A three-core ribbon leaves a waterproof servo through its end wall, and this part seals and guides it there. The datum is the flat rim of the bottom cover, which closes the opening from below.

The wall is 1.35 mm thick. Its opening is 7 mm wide and 5.4 mm high above the rim, with R1 upper corners. Inside the wall, the cover's spigot stands 1.2 mm above the rim. A case gasket runs between wall and spigot in a room 0.75 mm wide that reaches 0.4 mm above the rim, and must pass under this part.

The cores are Ø1.6 mm, side by side at 1.6 mm, with their centres 2.7 mm above the rim. They are bonded in with silicone. Owners pull and bend the lead; mud, water jets and some grease reach the joint. We build 30,000 servos a year, one in each.

Sealing an opening made by two rigid parts calls for something soft that is larger than the gap. I choose nitrile rubber, which stands grease, compression moulded.

The plug in the wall is 7.5 wide and 5.65 high, so the case squeezes it by 0.25 at each side and at the top. A flange 1.1 thick on either face of the wall, 8.6 wide, stops the lead from pulling it in or out. The inner flange starts 1.2 above the rim, so that it stands on the spigot.

Three joined holes of Ø1.35 grip the Ø1.6 cores, and a 0.9 waist joins the holes. The round cores touch only along a line, so the waist leaves four small grooves beside them; the silicone must fill these, or water runs in along the ribbon. A nose 3.4 long carries the same way outward and keeps the lead from bending sharply at the wall. The underside is cut away where the case gasket passes, so the gasket stays unbroken.

The model, in build123d:

```python
"""Grommet, in the servo case's frame: the cover's rim lies at z = 6.3, the wall's outer face at x = -20.3, and the lead leaves toward -X."""

from build123d import *

CASE_L = 40.6
LOWER_SEAM = 6.3
SPIGOT_L = 37.8
SPIGOT_W = 17.4
SPIGOT_R = 1.5
SPIGOT_H = 1.2
SPIGOT_PLAY = 0.05
GLAND_W = 0.75
GLAND_H = 1.0
GROOVE = 0.6
CORE_D = 1.6
EXIT_W, EXIT_H, EXIT_R, GROMMET_SQUEEZE, GROMMET_BORE, GROMMET_WAIST = 7, 5.4, 1, 0.25, 1.35, 0.9
GROMMET_FLANGE_W, GROMMET_FLANGE_T, GROMMET_NOSE_W, GROMMET_NOSE_H, GROMMET_NOSE_L = 8.6, 1.1, 6.8, 3.8, 3.4
ROOM_L = SPIGOT_L + 2 * SPIGOT_PLAY
LEAD_Z = LOWER_SEAM + EXIT_H / 2


def level(z):
    return Plane.XY.offset(z)


def gland(seam):
    """The room of a gasket round a spigot: a groove below the seam and a rebate above it."""
    with BuildPart() as room:
        with BuildSketch(level(seam - GROOVE)):
            RectangleRounded(SPIGOT_L + 2 * GLAND_W, SPIGOT_W + 2 * GLAND_W, SPIGOT_R + GLAND_W)
            RectangleRounded(SPIGOT_L, SPIGOT_W, SPIGOT_R, mode=Mode.SUBTRACT)
        extrude(amount=GLAND_H)
    return room.part


def lead_exit(grow=0):
    """The notch in the end wall for the grommet, on a plane square to the lead."""
    with BuildSketch(Plane.YZ.offset(-CASE_L / 2)) as notch:
        with Locations((0, LOWER_SEAM)):
            Rectangle(EXIT_W + 2 * grow, EXIT_H + grow, align=(Align.CENTER, Align.MIN))
        fillet(notch.vertices().group_by(Axis.Y)[-1], EXIT_R + grow)
    return notch.sketch


def grommet_way(start, end):
    """The three-lobed way of the ribbon between two values of x."""
    with BuildPart() as lobes:
        with BuildSketch(Plane.YZ.offset(start)):
            with Locations(*[(core * CORE_D, LEAD_Z) for core in (-1, 0, 1)]):
                Circle(GROMMET_BORE / 2)
            with Locations((0, LEAD_Z)):
                Rectangle(2 * CORE_D, GROMMET_WAIST)
        extrude(amount=end - start)
    return lobes.part


outside, inside = -CASE_L / 2, -ROOM_L / 2
flange_top = LOWER_SEAM + EXIT_H + (GROMMET_FLANGE_W - EXIT_W) / 2
with BuildPart() as grommet:
    extrude(lead_exit(GROMMET_SQUEEZE), amount=inside - outside)
    for face, way, foot in ((outside, -1, LOWER_SEAM), (inside, 1, LOWER_SEAM + SPIGOT_H)):
        with BuildSketch(Plane.YZ.offset(face)):
            with Locations((0, (foot + flange_top) / 2)):
                RectangleRounded(GROMMET_FLANGE_W, flange_top - foot, EXIT_R / 2)
        extrude(amount=way * GROMMET_FLANGE_T)
    with BuildSketch(Plane.YZ.offset(outside - GROMMET_FLANGE_T)):
        with Locations((0, LEAD_Z)):
            RectangleRounded(GROMMET_NOSE_W, GROMMET_NOSE_H, EXIT_R)
    extrude(amount=-GROMMET_NOSE_L)
    add(grommet_way(-CASE_L, 0), mode=Mode.SUBTRACT)
    add(gland(LOWER_SEAM), mode=Mode.SUBTRACT)

result = grommet.part
```
